We need 5,000 covers a year to close the top of an electronic pipette's handle round its thumb controls, wiped with 70% ethanol. In mm from the knob's axis (plus toward the finger hook) and the floor that must stop the knob's 10.6 stem under a 45 N thumb, a 6 encoder shaft rises at 0, an 18 x 18 display under a 17.5 x 18 window sits at 27.9, a 5.6 x 4.6 key at 13.4 and 9.7 forward, and a 10.6 ejector button at -17.7. The shells' seam falls from 1.2 below the floor at 20.2 to 14.3 below at -14.8; both shells have pegs at 28.2 (3.2 below) and 0 (10 below), 1.8 across at their tips, 11.2 from the middle, widening 5° a side, and the cover goes onto the back shell's pegs, over the shaft, before the front shell closes.

Three controls and a display meet in this cover, and its visible face should carry no screws. It is moulded in PC-ABS, parted along the seam, with side pins for the holes of its four tabs.

Each tab is 1.5 mm thick with a 2.1 mm hole. The pegs grow to that size at the tab's outer face, so closing the shells pulls the cover tight.

The tabs overlap the pegs by 1.75 mm, so the cover is lowered 1.9 mm too far forward and then slid back. The hole for the encoder's shaft is therefore a slot, 6.6 mm wide and 10.4 mm long across the handle. The ledges beside it, 1.2 mm thick, stop the knob's stem.

The window lies in a recess with 0.1 mm a side, on a ledge 1 mm thick, and the display is bonded below. The key has 0.2 mm a side, and the ceiling round its hole keeps it captive by its flange. The button's hole is 11 mm.

The part in CadQuery (millimetres):

```python
"""Top cover, upright as on the handle.

Z counts from the handle's foot, so the floor that stops the knob is at Z = 101.4.
The knob's axis is at X = -4.8; the finger hook lies toward -X, and the front toward -Y.
"""

import math
import cadquery as cq

DRAFT = 0.7
SLOPE = math.tan(math.radians(DRAFT))
BUTTON_X = 12.9
BUTTON_D = 10.6
COVER_ROWS = [
    (20.6, 70, 6.2, 70), (20.4, 82, 6, 88), (20.3, 84.2, 6, 90.4), (17.5, 85.4, 4.8, 91), (4, 91.8, 0, 93.2), (-5, 96.4, -6, 96.2), (-13, 101.6, -13.5, 100),
    (-20, 104.5, -20, 102.3), (-32, 105, -29, 102.9), (-43.5, 103.8, -35.5, 102.7), (-46.2, 103.5, -36.9, 102.6), (-46.3, 101.3, -37, 100.8),
    (-46.4, 96, -37.1, 96), (-46.8, 70, -37.5, 70)]
COVER_SEAM = [(-50, 97.3), (-37, 99.9), (-25, 100.2), (-16, 98.6), (-8, 95.8), (1, 91.5), (10, 87.1), (24, 80.8)]
HANDLE_Y = 15
COVER_PEGS, TAB_Y, TAB_T, TAB_HOLE = [(-33, 98.2), (-4.8, 91.4)], 11.45, 1.5, 2.1  # the tapered pegs draw the cover down as the shells close
CEILING = 101.4
TURRET_TOP = 103.3
KNOB_X = -4.8
KNOB_AT = 102.2
KNOB_STOP = 0.8
DISPLAY_X = -32.7
WINDOW_L = 17.5
WINDOW_W = 18
LEDGE = 1
KEY_X, KEY_Y, KEY_L, KEY_W, KEY_TOP = -18.2, -9.7, 5.6, 4.6, 104.2


def box(x0, x1, y0, y1, z0, z1):
    return cq.Workplane(origin=(x0, y0, z0)).box(x1 - x0, y1 - y0, z1 - z0, centered=False)


def rounded_box(x, y, length, width, r, z, height):
    """A block centred on x, y that stands on z, with rounded upright edges."""
    return cq.Workplane(origin=(x, y, z)).rect(length, width).extrude(height).edges("|Z").fillet(r)


def bore(x, y, d, z0, z1):
    return cq.Workplane(origin=(x, y, z0)).circle(d / 2).extrude(z1 - z0)


def contour(points, y):
    """The closed line at depth y that the points control, as a uniform cubic B-spline."""
    poles = [cq.Vector(x, y, z) for x, z in points]
    spans = len(poles) - 3
    through = []  # where the spans of the curve meet
    for k in range(spans + 1):
        t0, t1, t3, t4 = (min(max(k + i, 0), spans) for i in (-2, -1, 1, 2))
        p, q, r = poles[k:k + 3]
        a = p + (q - p) * ((k - t0) / (t3 - t0))
        b = q + (r - q) * ((k - t1) / (t4 - t1))
        through.append(a + (b - a) * ((k - t1) / (t3 - t1)))
    tangents = [(poles[1] - poles[0]) * 3, (poles[-1] - poles[-2]) * 3]
    curve = cq.Edge.makeSpline(through, tangents, parameters=[float(k) for k in range(spans + 1)], scale=False)
    return cq.Wire.assembleEdges([curve, cq.Edge.makeLine(poles[-1], poles[0])])


def swelling(rows, depth):
    """A body that swells from its outline at the seam to flat sides, depth in front of it and behind it."""
    wires = []
    for k in range(-6, 7):
        t = abs(k) / 6
        inward, deep = (3 * (1 - t) ** 2 * t * a + 3 * (1 - t) * t ** 2 * b + t ** 3 for a, b in ((0.03, 0.3), (0.68, 0.98)))
        points = [(x + (fx - x) * inward, z + (fz - z) * inward) for x, z, fx, fz in rows]
        wires.append(contour(points, -math.copysign(deep * depth, k)))
    return cq.Solid.makeLoft(wires)


def beyond_seam(z, lift=0):
    """All that lies between the seam of the top cover and the height z."""
    wires = []
    for y in (-40, 0, 40):
        seam = [(x, h + lift + abs(y) * SLOPE) for x, h in COVER_SEAM]
        wires.append(
            cq.Workplane("XZ", origin=(0, y, 0))
            .spline(seam)
            .lineTo(seam[-1][0], z)
            .lineTo(seam[0][0], z)
            .close()
            .val()
        )
    return cq.Solid.makeLoft(wires, True)


def teardrop(z, left, r_left, r_right):
    """Plan of the turret: round about the knob, and widening toward the hook."""
    lean = math.asin((r_left - r_right) / (KNOB_X - left))
    (ax, ay), (bx, by) = ((x + r * math.sin(lean), r * math.cos(lean)) for x, r in ((left, r_left), (KNOB_X, r_right)))
    return (
        cq.Workplane(origin=(0, 0, z))
        .moveTo(bx, by)
        .lineTo(ax, ay)
        .threePointArc((left - r_left, 0), (ax, -ay))
        .lineTo(bx, -by)
        .threePointArc((KNOB_X + r_right, 0), (bx, by))
        .close()
        .val()
    )


def cover_room():
    turret = cq.Solid.makeLoft([teardrop(z, -22, 10.9 + more, 6.9 + more) for z, more in ((80, 0.4), (CEILING, 0))], True)
    wider = 8 * SLOPE
    top = cq.Sketch().rect(22.4, 22).vertices().fillet(3)
    bottom = cq.Sketch().rect(22.4 + 2 * wider, 22 + 2 * wider).vertices().fillet(3 + wider)
    display = (
        cq.Workplane(origin=(DISPLAY_X + 1, 0, CEILING))
        .placeSketch(top, bottom.moved(cq.Location(cq.Vector(0, 0, -8))))
        .loft()
    )
    return (
        cq.Workplane(obj=turret)
        .union(display)
        .cut(box(KNOB_X - 7, KNOB_X + 8, -13, 13, KNOB_AT - KNOB_STOP - 1.2, CEILING))  # floor under the knob
    )


turret = cq.Solid.makeLoft(
    [teardrop(z, -22, 12.5 + more, 8.6 + more) for z, more in ((84, 1.3), (TURRET_TOP - 0.6, 0), (TURRET_TOP, -0.5))], True)
cover = (
    cq.Workplane(obj=swelling(COVER_ROWS, HANDLE_Y))
    .union(cq.Workplane(obj=turret))
    .cut(beyond_seam(60))
    .cut(cover_room())
)

for x, z in COVER_PEGS:  # tabs on the pegs of the shells
    for y in (-TAB_Y - TAB_T / 2, TAB_Y + TAB_T / 2):
        narrower = 2 * 7.2 * SLOPE
        tab = (
            cq.Workplane(origin=(x, y, z + 5))
            .rect(4.8, TAB_T)
            .workplane(offset=-7.2)
            .rect(4.8 - narrower, TAB_T - narrower)
            .loft()
        )
        cover = cover.union(tab.cut(beyond_seam(120, 0.6)))
    cover = cover.cut(cq.Workplane("XZ", origin=(x, 13, z)).circle(TAB_HOLE / 2).extrude(26))

cover = (
    cover
    .cut(rounded_box(DISPLAY_X, 0, WINDOW_L + 0.2, WINDOW_W + 0.2, 2.1, CEILING + LEDGE, 4))
    .cut(rounded_box(DISPLAY_X, 0, WINDOW_L - 4, WINDOW_W - 3, 0.6, CEILING - 1, 3))
    .cut(rounded_box(KEY_X, KEY_Y, KEY_L + 0.4, KEY_W + 0.4, 1, 96, 10))
    .cut(box(KEY_X - KEY_L / 2 - 0.2, KEY_X + KEY_L / 2 + 0.2, -16, KEY_Y, KEY_TOP - 2.2, 106))  # thumb notch at the key
    # for the encoder's shaft; the ledges beside it stop the knob
    .cut(cq.Workplane(origin=(KNOB_X, 0, 98)).slot2D(10.4, 6.6, 90).extrude(8))
    .cut(bore(KNOB_X, 0, 11.1, KNOB_AT - KNOB_STOP, 106))
    .cut(bore(BUTTON_X, 0, BUTTON_D + 0.4, 80, 95))
)

result = cover
```
